When the tipping bed of a small dumper comes down, it closes on the cut top edge of the chassis side. This part covers that edge on the left and warns people off it. Positions: x rearward from the bed's front edge, z from the ground, y outward from the centre plane.

- The side's outer face is at y 200. Its top edge is at z 600, from x 572 to 1,160.
- The edge has a notch at a rubber buffer: centred on x 1,032, 64 wide at its floor at z 572, and 106 wide at the top.
- M6 nuts sit in the side at x 610 and 1,125, z 540.
- A welded strip stands out from the side up to z 504.
- With the bed down, its rail has its outer face at y 171 and its underside at z 620.8, and its cross ribs end at z 646.
- Knocks from loads and boots, mud, washing. 60 a year.

The job is to put a rounded, visible edge where there is a sharp one. I cut the guard from 3 mm S235, fold it once and coat it yellow. The fold's inside radius is 4 mm, so a hand meets a curve.

The wall lies on the side's outer face from z 522, clear of the strip below, and runs from x 568 to 1,163 to cover both ends of the edge. The top is at z 617. That is 29 mm under the ribs, so the bed never lands on it.

The lip reaches 25 mm inward, to y 178. This covers the 4.76 mm plate edge and still passes 7 mm outside the rail. A lip of 35 mm would lie under the rail with less than 4 mm between them.

The notch follows the one in the side, so the buffer stays in sight. It splits the lip in two, and there no fold covers the cut edges, along 154 mm of the side and 164 mm of the guard, nor does one at the ends of the lip. So I round the guard's whole outline to 1 mm on both faces, on the flat blank, and give the lip's corners a radius of 8 mm. The lip begins only at x 580, so the side's first 8 mm, from x 572, have no fold over them either. I ask the side's designer to round these 162 mm of the side to 1 mm too, on both faces, before it is coated; until then those edges are sharp. Two 6.6 mm holes take the M6 screws.

CAD program (build123d, mm):

```python
"""Left hazard guard."""

import functools
from math import atan2, degrees, dist, radians, tan
from build123d import *

T2 = 1.9
T3 = 3.04
T5 = 4.76
T6 = 6.35
BEND_RADIUS = {T2: 2.5, T3: 4, T5: 6.5, T6: 8}
CLEAR = {3: 3.2, 4: 4.5, 6: 6.6, 8: 9, 10: 11, 14: 14.5, 20: 21}  # holes that screws pass through
CHASSIS_Y = 200  # from the centre plane to the side's outer face
GUARD_X, GUARD_Z, GUARD_LIP, GUARD_SCREWS = (568, 1163), (522, 617), 25, ((610, 540), (1125, 540))
REST_X, REST_NOTCH = 1032, ((64, 572), (126, 617))  # widths and heights of the notch at the buffer
EDGE_R, LIP_CORNER = 1, 8  # rounding of the cut edges, and the lip's corners


def outline(corners):
    """A face through corners (x, y) or (x, y, radius)."""
    with BuildSketch() as face:
        Polygon(*[corner[:2] for corner in corners], align=None)
        for corner in corners:
            if len(corner) > 2:
                fillet(face.vertices().sort_by_distance(corner[:2])[0], corner[2])
    return face.sketch


def plate(corners, thickness, plane=Plane.XY, mode=Mode.ADD):
    extrude(plane * outline(corners), thickness, dir=plane.z_dir, mode=mode)


def box_corners(x0, x1, y0, y1, *radius):
    return [(x0, y0, *radius), (x1, y0, *radius), (x1, y1, *radius), (x0, y1, *radius)]


def holes(points, diameter, depth, plane=Plane.XY):
    """Holes from the plane along its normal."""
    with BuildSketch() as circles:
        with Locations(*points):
            Circle(diameter / 2)
    extrude(plane * circles.sketch, depth, dir=plane.z_dir, mode=Mode.SUBTRACT)


def setback(thickness, angle=90, radius=None):
    """From the outside corner of a fold to where the sheet starts to bend."""
    return ((radius or BEND_RADIUS[thickness]) + thickness) * tan(radians(abs(angle) / 2))


def fold(sheet, start, end, angle, thickness, length=0, radius=None):
    """Bends the sheet that lies on a plane up (or down) along its edge from start to end, and adds a flange of that flat length.

    The flange grows to the left of the edge. Returns its plane: x along the edge from start, y away from the bend.
    """
    radius, width = radius or BEND_RADIUS[thickness], dist(start, end)
    edge = sheet.location * Pos(*start) * Rot(0, 0, degrees(atan2(end[1] - start[1], end[0] - start[0])))
    centre = thickness + radius if angle > 0 else -radius
    section = edge * Rot(90, 0, 0) * outline(box_corners(0, width, 0, thickness))
    revolve(section, Axis((0, 0, centre), (1 if angle > 0 else -1, 0, 0)).located(edge), abs(angle))
    flange = Plane(edge * Pos(0, 0, centre) * Rot(angle, 0, 0) * Pos(0, 0, -centre))
    if length:
        plate(box_corners(0, width, 0, length), thickness, flange)
    return flange


@functools.cache
def make_left_hazard_guard():
    """Covers the edge on which the bed closes; the notch keeps the buffer in sight.

    Drawn in its place on the machine, where the left side has negative y: outward is -y here.
    """
    wall, top = Plane.XZ.offset(CHASSIS_Y), GUARD_Z[1] - setback(T3)
    (low_w, low_z), (high_w, _) = REST_NOTCH
    front, rear = REST_X - high_w / 2, REST_X + high_w / 2
    knee = top - 5  # from here up the outline runs square to the fold, so that its rounding passes onto the lip
    with BuildPart() as part:
        plate([(GUARD_X[0], GUARD_Z[0], 3), (GUARD_X[1], GUARD_Z[0], 3), (GUARD_X[1], top), (rear, top), (rear, knee, 5), (REST_X + low_w / 2, low_z, 5),
               (REST_X - low_w / 2, low_z, 5), (front, knee, 5), (front, top), (GUARD_X[0] + 12, top), (GUARD_X[0] + 12, knee, 5), (GUARD_X[0], knee - 10, 5)], T3, wall)
        for x0, x1 in ((GUARD_X[0] + 12, front), (rear, GUARD_X[1])):
            fold(wall, (x0, top), (x1, top), -90, T3, GUARD_LIP - setback(T3))
        fillet(part.edges().filter_by(Axis.Z).group_by(Axis.Y)[-1], LIP_CORNER)
        fillet(part.edges().filter_by(Axis.X).group_by(Axis.Z)[0], EDGE_R)  # runs on from the two lower edges round the whole outline
        holes(GUARD_SCREWS, CLEAR[6], T3, wall)
    return part.part


result = make_left_hazard_guard()
```
